A spring presses this ring onto a clutch disc; when released, the ring lifts 1.6 mm. Heights are from its friction face.

- Pads: radius 70 to 100, pressed with up to 8.4 kN.
- Spring: touches on a circle of radius 89 at 22.7 mm and rocks there.
- Three drive straps at 120°, on radius 110. Each is two leaves, 1.6 mm together and 14 wide, lying on the ring at 10 mm and held by an M6 x 10 screw from above. Pull: 630 N each.
- Cover legs, 28 mm wide with inner faces at radius 103, stand every 60°, the nearest 14° from each strap screw.
- The cover's underside is at 14.7 mm outside radius 97, with a 15 mm hole right through the cover above each strap screw, which clears its head.
- The disc's centre turns inside, up to radius 65.
- 8,500 rpm, with overspeed to 1.5 times; repeated sudden heating.
- 3,000 a year.

Heat and speed meet in this ring. At radius 100 and 1.5 times 8,500 rpm, a free iron ring sees about 127 MPa in hoop tension, before any heat stress. Grey iron would leave little margin, so I choose ductile iron. Sand casting gives the ridge and lugs cheaply at 3,000 a year, and machining all over makes the ring run true.

The ring spans radius 68 to 100. That covers the pads, clears the disc's centre by 3 mm and stays 3 mm inside the legs. It is 10 mm thick, so an M6 x 10 screw through 1.6 mm of strap gets 8.4 mm of thread.

A ridge 12.7 mm high carries the spring at radius 89. Its crest has 2.5 mm radii for the spring to roll on, and its sides slope 20°, which widens the foot and lets the pattern draw.

Three lugs, 18 mm wide, reach out between the legs to the straps.

The model, in OpenSCAD:

```openscad
/*
Pressure plate. Machined all over, so that it runs true.

Its friction face lies at z = 38.8 (DISC_TOP), not at 0.
FRICTION_Z is the flywheel's face, on the other side of the clutch disc.
*/

$fn = 96;
RING_FN = 360;  // for the large radii
EPS = 0.01;

FRICTION_Z = 34;
FRICTION_R0 = 68;
DISC_R = 100;
PAD_T = 1.3;
PAD_BACK = 0.5;
CARRIER_T = 1.2;
CARRIER_Z = FRICTION_Z + PAD_T + PAD_BACK;
CARRIER_TOP = CARRIER_Z + CARRIER_T;
DISC_TOP = CARRIER_TOP + PAD_BACK + PAD_T;
CEILING_Z = 67;
GROOVE_DEPTH = 0.5;
STRAPS = 3;
STRAP_R = 110;
SCREW_ANGLE = 56;
DIAPHRAGM_T = 2.5;
RING_WIRE = 3.5;
RING_Z = CEILING_Z + GROOVE_DEPTH - RING_WIRE / 2;
DIAPHRAGM_Z = RING_Z - RING_WIRE / 2 - DIAPHRAGM_T;
PLATE_T = 10;
RIDGE_R = 89;
RIDGE_LAND = 0.6;
RIDGE_CREST = 2.5;
RIDGE_SLOPE = 20;
RIDGE_ROOT = 3;
LUG_W = 18;
LUG_ROOT = 5.5;
SCREW_D = 6;
LUG_Z = DISC_TOP + PLATE_T;

shoulder = RIDGE_CREST * tan(45 - RIDGE_SLOPE / 2) + RIDGE_LAND / 2;
foot = shoulder + (DIAPHRAGM_Z - LUG_Z) * tan(RIDGE_SLOPE);
root_end = foot + RIDGE_ROOT * tan(45 - RIDGE_SLOPE / 2);

module at_straps(r) {
    for (i = [0 : STRAPS - 1])
        rotate(SCREW_ANGLE + i * 360 / STRAPS)
            translate([r, 0])
                children();
}

module lug() {
    hull()
        for (x = [-LUG_W / 2, LUG_W / 2])
            translate([x, 0])
                circle(d = LUG_W);
}

// The ring of the pressure plate, with its lugs
module plate() {
    translate([0, 0, DISC_TOP])
        linear_extrude(PLATE_T)
            difference() {
                // Fillets where the sides of the lugs meet the rim
                offset(r = -LUG_ROOT)
                    offset(delta = LUG_ROOT)
                        union() {
                            circle(DISC_R, $fn = RING_FN);
                            at_straps(STRAP_R - LUG_W / 2) lug();
                        }
                circle(FRICTION_R0, $fn = RING_FN);
            }
}

// The ridge that the diaphragm bears on
module ridge() {
    // One flank, from the crest down to the root, measured from RIDGE_R
    flank = concat(
        [for (a = [90 : -2.5 : RIDGE_SLOPE])
            [RIDGE_LAND / 2 + RIDGE_CREST * cos(a),
             DIAPHRAGM_Z - RIDGE_CREST + RIDGE_CREST * sin(a)]],
        [for (a = [180 + RIDGE_SLOPE : 2.5 : 270])
            [root_end + RIDGE_ROOT * cos(a),
             LUG_Z + RIDGE_ROOT + RIDGE_ROOT * sin(a)]],
        [[root_end, LUG_Z - EPS]]
    );

    rotate_extrude($fn = RING_FN)
        polygon(concat(
            [for (p = flank) [RIDGE_R + p[0], p[1]]],
            [for (i = [len(flank) - 1 : -1 : 0])
                [RIDGE_R - flank[i][0], flank[i][1]]]
        ));
}

difference() {
    union() {
        plate();
        ridge();
    }
    at_straps(STRAP_R)
        translate([0, 0, DISC_TOP - EPS])
            cylinder(d = SCREW_D, h = PLATE_T + 2 * EPS);  // tapped M6
}
```
